- Job: upright support that joins a blower's casing to its floor base and motor stand.
- Datum: shaft axis and the casing's flat rear face.
- Casing: six M6 threads on a 344 mm circle, the first level with the axis. It weighs 15 kg, centred 70 mm in front of the face.
- Base: top surface 295 mm below the axis.
- Behind the part, and joined to it: two legs, 116 mm over their outer faces, and a motor shelf 220 mm wide with its top 90 mm below the axis.
- Motor: bearing boss 72 mm in diameter on the axis, starting 8 mm behind the face. No contact allowed.
- Floor studs: M10 with 20 mm washers, 90 mm either side of centre and 14 mm behind the face, tightened from above.
- Load: 250 N along the shaft, 209 mm above the axis and up to 328 mm to one side. The wheel runs at 23.7 Hz, which must not excite the casing.
- 400 a year, indoors, damp.

The casing hangs forward of this part and can be pushed at its top, so bending governs. At the shelf the moment is 250 × 0.299 + 147 × 0.07 = 85 N·m. An 8 mm mild steel plate, counted over the shelf's 220 mm only, sees 36 MPa. An off-centre push also twists it: 3 × 250 × 328 / (220 × 8²) = 17 MPa. Strength would allow less, but stiffness goes with thickness cubed: 8 mm is eight times as stiff as 4 mm, which helps keep the casing's resonance above 23.7 Hz.

The plate is laser cut in one flat piece and needs no tool. A 364 mm disc backs the bolt circle, with six 7 mm holes for the M6 bolts. An 80 mm hole clears the motor boss by 4 mm all round.

Below the disc the plate narrows to a 132 mm neck. That leaves 8 mm outside each leg for a weld, and about 130 mm of height over the stud washers for a spanner. A full-width plate would cover part of those washers.

The part in CadQuery (millimetres):

```python
"""Scroll bracket."""

import math

import cadquery as cq

AXIS_Z = 300
COVER_D = 364
BOLT_PCD = 344
REAR_BOLTS = 6
BOLT_HOLE_D = 7
BASE_T = 5
BRACKET_T = 8
BRACKET_HOLE_D = 80  # clears the motor's bearing boss
NECK_W, NECK_R = 132, 20  # the bracket's neck leaves room over the front anchors

# Centre of the neck's right fillet, and where that fillet meets the disc
fillet_x = NECK_W / 2 + NECK_R
fillet_y = -math.sqrt((COVER_D / 2 + NECK_R) ** 2 - fillet_x**2)
ratio = (COVER_D / 2) / (COVER_D / 2 + NECK_R)
disc_x, disc_y = fillet_x * ratio, fillet_y * ratio

# The pedestal's front plate, which carries the scroll
bracket = (
    cq.Workplane("XY")
    .moveTo(-NECK_W / 2, -(AXIS_Z - BASE_T))
    .lineTo(NECK_W / 2, -(AXIS_Z - BASE_T))
    .lineTo(NECK_W / 2, fillet_y)
    .tangentArcPoint((disc_x, disc_y), relative=False)
    .threePointArc((0, COVER_D / 2), (-disc_x, disc_y))
    .tangentArcPoint((-NECK_W / 2, fillet_y), relative=False)
    .close()
    .moveTo(0, 0)
    .circle(BRACKET_HOLE_D / 2)
    .polarArray(BOLT_PCD / 2, 0, 360, REAR_BOLTS)
    .circle(BOLT_HOLE_D / 2)
    .extrude(BRACKET_T)
)

result = bracket
```
